This lid permanently closes the ABS tub of a slide-in drone battery. Taking the tub's rim as z 0 and its nose as y 0, the rim is 27.8 mm wide with 1 mm walls, tapers in 1.2 mm a side over the first 3 mm, ends at the craft's curved tail, and carries melting ridges 0.25 mm high along both sides; the pouch cell, 25 mm wide, lies at y 7.6 to 51.6 with its top at z −1.25 and must be free to swell, a 10 mm wide socket stands in a notch of the nose wall with its top at z −3.75, a protection board 22 mm wide stands behind it at y 5.3 to 6.3 with its top at z −2.25, and a wall between board and cell ends at z −4.45 with the cell's tabs crossing above it, up to z −3.55. At y 75.8 a latch tongue 16 mm wide passes through an 18.4 mm gap, its top at z −9.85, and may be lifted 3.1 mm there at most. The bay's roof is at z 1.35; 100,000 a year.

A lid that is welded to an ABS tub should be ABS too, and moulding gives the ribs and flaps in one piece. The plate is 1.0 mm thick, which leaves 0.35 mm under the bay's roof and all of the 1.25 mm above the cell for swelling. Its front edge is bevelled to help the pack into the bay.

Short ribs, 1 mm deep, drop inside the tub's side walls with 0.1 mm of play and hold the lid in place while the ridges melt. The plate's underside is plain above the ridges, since ridges that drop into ready grooves have nothing to melt. In a model of the closed pack the ridges therefore overlap the plate by their 0.25 mm, which is the plastic that melts.

Three flaps reach down. The first, 10 mm wide at the nose, ends 0.1 mm above the socket and keeps it in its notch. The second, 20 mm wide, closes the space in front of the pouch but stops at z −2.95, clear of the tabs. The third is 18 mm wide at y 75.8 and ends at z −6.75. That closes the tail over the tongue and stops it after exactly 3.1 mm, so a strong thumb cannot overbend it.

All three flaps and the short ribs narrow toward their tips by 0.6° a side. With straight sides the second flap would scrape along the mould over its whole 2.95 mm; the draft takes only 0.03 mm off each side of its tip.

The model, in CadQuery:

```python
"""Battery lid, drawn where it lies in the craft: the tub's rim is at z 12.45 and its nose at y -18.8."""

import cadquery as cq

WALL = 1.0
BELLY = 1.1
CORE_DRAFT = 0.6  # hidden ribs, bosses and bores
PLAY = 0.2
CELL_Y = -11.2
PROTECTION_Y, PROTECTION_W, BULKHEAD_Z = (-13.5, -12.5), 22, 8  # the cell's protection board, which carries the socket; top of the wall behind it
PACK_X, PACK_Y, PACK_Z = 13.9, -18.8, (BELLY + 0.1, 12.45)
PACK_LEAD, PACK_LEAD_L = 1.2, 3  # lead-in round the pack's nose
PACK_TAIL = (59.138, 60.151)  # y of the rim's curved tail, at the sides and in the middle
SOCKET = (10, 5)
CONTACT_Z = 6.2  # below the pack's middle, so that the pins miss the socket's holes if the pack goes in upside down
TONGUE_W, TONGUE_T, TONGUE_SLOT, TONGUE_LIFT = 16, 1.4, 1.2, 3.1
FLAP_Y = 57
BAY_END = 50  # where the belly stops and the battery's thumb tab shows


def pad(x0, x1, y0, y1, z0, z1):
    """A drafted block from z0 to z1, narrowing on the way."""
    return (
        cq.Workplane("XY", origin=((x0 + x1) / 2, (y0 + y1) / 2, z0))
        .rect(abs(x1 - x0), abs(y1 - y0))
        .extrude(z1 - z0, taper=CORE_DRAFT)
    )


def make_battery_lid():
    """Closes the pack, 1.25 above the cell so that this can swell. Drawn as moulded: the ridges on the case's rim melt into its plain underside."""
    z = PACK_Z[1]
    lid = (
        cq.Workplane("XY", origin=(0, 0, z))
        .moveTo(PACK_LEAD - PACK_X, PACK_Y)
        .lineTo(PACK_X - PACK_LEAD, PACK_Y)
        .lineTo(PACK_X, PACK_Y + PACK_LEAD_L)
        .lineTo(PACK_X, PACK_TAIL[0])
        .spline([(0, PACK_TAIL[1]), (-PACK_X, PACK_TAIL[0])], includeCurrent=True)
        .lineTo(-PACK_X, PACK_Y + PACK_LEAD_L)
        .close()
        .extrude(WALL)
    )
    lead_in = (
        cq.Workplane("YZ")
        .polyline([(PACK_Y, z + WALL - 0.4), (PACK_Y + 0.6, z + WALL), (PACK_Y, z + WALL)])
        .close()
        .extrude(2 * PACK_X, both=True)
    )
    lid = lid.cut(lead_in)
    for s in (1, -1):  # ribs that locate it in the tub
        for y0, y1 in ((PACK_Y + PACK_LEAD_L, CELL_Y - 1.5), (BAY_END - 4, BAY_END + 4)):
            lid = lid.union(pad(s * (PACK_X - 2 * WALL - 0.1), s * (PACK_X - WALL - 0.1), y0, y1, z, z - 1))
    # a flap closes the rear wall over the tongue, and stops this before a thumb overstrains it
    half = TONGUE_W / 2 + TONGUE_SLOT - PLAY
    lid = lid.union(pad(-half, half, FLAP_Y - 0.55, FLAP_Y + 0.55, z, PACK_Z[0] + TONGUE_T + TONGUE_LIFT))
    # one tab holds the socket down in its notch, another closes the wall in front of the pouch
    lid = lid.union(pad(-SOCKET[0] / 2, SOCKET[0] / 2, PACK_Y, PACK_Y + WALL, z, CONTACT_Z + SOCKET[1] / 2 + 0.1))
    lid = lid.union(
        pad(1 - PROTECTION_W / 2, PROTECTION_W / 2 - 1, PROTECTION_Y[1] + 0.1, CELL_Y - 0.15, z, BULKHEAD_Z + 1.5)
    )
    return lid


result = make_battery_lid()
```
